Where a drone arm folds, its tube is split in two, and a cable loom crosses the gap. Rain that enters there would run to the electronics. Close the end of each tube round the loom.

Both tubes have a 37 mm bore. The loom is 11 mm in diameter with a smooth cover, and runs along the tube's axis. In the fixed tube it stays put. In the moving tube it slides about 40 mm each time the arm is folded or raised, and a coil of slack pulls it back, so drag must stay low. The plug itself must not travel with the loom. There is no pressure, only driven rain, at -10 to 40 °C.

Eight tube ends per aircraft make 480 a year.

One soft ring can do both jobs, sealing on a still loom and on a sliding one. I choose closed-cell EPDM foam, which takes up no water and presses only lightly on the loom. It is laser-cut from 10 mm sheet, so the sheet sets the length and no tool is needed.

The outside is 39 mm for the 37 mm tube, and the hole is 10 mm for the 11 mm loom. Between them the ring is squeezed from 14.5 to 13 mm, about 10%. That is enough against rain without pressure, and keeps the drag low.

The rim is bonded into the tube, because a press of 10% alone might let the plug creep along with the loom. Its 10 mm length gives the bond some width and keeps the ring square. Fixed and moving tubes take the same piece.

The part in CadQuery (millimetres):

```python
"""Loom bung."""

import cadquery as cq

BUNG_D = 39
BUNG_BORE = 10
BUNG_T = 10


def make_washer(bore, d, t):
    return cq.Workplane("XY").circle(d / 2).circle(bore / 2).extrude(t)


def make_loom_bung():
    """One closes each tube at the hinge. The loom wears smooth heat-shrink tube there, and slides through the outer one as the arm folds."""
    return make_washer(BUNG_BORE, BUNG_D, BUNG_T)


result = make_loom_bung()
```
